Please design the seat on which a welding robot stands, at the top of its steel column. We build 1,500 a year, one seat each.

Measure from the column's centre line. Below is a box tube, 180 mm square with an 8 mm wall, to which the seat is joined for good. Above is the robot's cast foot, 286 mm square with corners rounded to 28 mm. It has four 18 mm holes at (±115, ±115) for M16 screws put in from above, 19 mm of iron under their heads, and two 12 mm dowel holes at (115, 75) and (−115, −75).

The robot must sit flat and return to the same place after a swap. It tilts the seat with up to about 1,400 N·m: 1,030 N·m from its shoulder drive, and the rest from the arm's push of some 1,100 N, 330 mm above the seat.

Welding a plate to a tube pulls it out of flat, so the order of work matters more than the shape. The blank is S235, laser cut 280 mm square and 18 mm thick, with a 140 mm opening in the middle. After welding, 2 mm is faced off, which leaves a true seat 16 mm thick.

The threads and dowel holes are made after welding too, in the pedestal's machining set-up, so they are true to the finished face. Four M16 threads go right through. The dowel holes are reamed to 12 mm and their unequal spacing lets the robot fit only the right way or half a turn round.

The centres of all six holes lie 25 mm outside the tube's faces, so drills run out below without touching the wall. At 280 mm the plate stays 3 mm inside the robot's foot along the sides, and just under 1 mm at the corners, which are rounded to 20 mm.

The part in FreeCAD (millimetres):

```python
"""Pedestal head."""

import FreeCAD as App
import Part
from FreeCAD import Vector

PLATE = 16
FOOT = 286
FOOT_BOLT = 115
FOOT_DOWEL = 75


def corners(x, y, z=0):
    return [Vector(i * x, j * y, z) for i, j in ((1, 1), (-1, 1), (-1, -1), (1, -1))]


FOOT_DOWELS = [Vector(FOOT_BOLT, FOOT_DOWEL, 0), Vector(-FOOT_BOLT, -FOOT_DOWEL, 0)]
HEAD_SIDE, HEAD_OPENING = FOOT - 6, 140

head = Part.makeBox(HEAD_SIDE, HEAD_SIDE, PLATE, Vector(-HEAD_SIDE / 2, -HEAD_SIDE / 2, 0))
head = head.makeFillet(20, [e for e in head.Edges if e.BoundBox.ZLength > PLATE / 2])

cuts = [Part.makeCylinder(HEAD_OPENING / 2, PLATE)]
# robot bolts
cuts += [Part.makeCylinder(16 / 2, PLATE, p) for p in corners(FOOT_BOLT, FOOT_BOLT)]
# dowel holes
cuts += [Part.makeCylinder(12 / 2, PLATE, p) for p in FOOT_DOWELS]

result = head.cut(cuts)
Part.show(result)
```
